Seal the gap round a robot's touch screen, please. The cover glass is 326 × 606 mm with 6 mm corner radii, and it looks out through an opening of 327 × 607 mm with 6.5 mm radii in the plastic front shell. Behind the shell, the display's flat metal flange reaches 6 mm past the glass all round. With everything screwed home, 2 mm remains between flange and shell.

The shell is a formed sheet, so that gap will vary by a few tenths. The seal has to keep out dust, stray light and the damp of a cleaning cloth, and it must not show in the gap round the glass or push the shell off its seat. It is fitted to the display before the shell goes on. 150 a year.

A soft frame between flange and shell answers this. Since the gap varies, the material must close it without much force, so I choose foam rather than solid rubber. It has to be a soft, black, closed-cell foam, such as EPDM, because open cells would soak up the cloth's damp and pass it on. It is 3 mm thick and is squeezed to 2 mm, a third of its height. If the shell stands a few tenths high or low, the foam still touches both faces.

The outer edge follows the flange, 338 × 618 mm with 12 mm corners. The inner edge follows the shell's opening, 327 × 607 mm, so no foam shows beside the glass. This leaves a strip 5.5 mm wide, which is also enough to bond it to the flange.

The frame is laser-cut in one piece from sheet. At 150 a year a cutting die isn't needed, and one piece has no joints at the corners where damp could creep in.

CAD program (FreeCAD, mm):

```python
"""Screen gasket."""

import FreeCAD as App
import Part
from FreeCAD import Vector

SEAM = 0.5  # gap between shells
GLASS_W = 326
GLASS_L = 606
GLASS_R = 6
DISPLAY_FLANGE = 6
GASKET_T = 3


def rounded_block(width, length, radius, height):
    """Block centred on the origin in XY, with rounded vertical edges."""
    block = Part.makeBox(width, length, height, Vector(-width / 2, -length / 2, 0))
    corners = [e for e in block.Edges if e.BoundBox.ZLength > height / 2]
    return block.makeFillet(radius, corners)


outer = rounded_block(GLASS_W + 2 * DISPLAY_FLANGE, GLASS_L + 2 * DISPLAY_FLANGE, GLASS_R + DISPLAY_FLANGE, GASKET_T)
inner = rounded_block(GLASS_W + 2 * SEAM, GLASS_L + 2 * SEAM, GLASS_R + SEAM, GASKET_T)
gasket = outer.cut(inner)

result = gasket
Part.show(result)
```
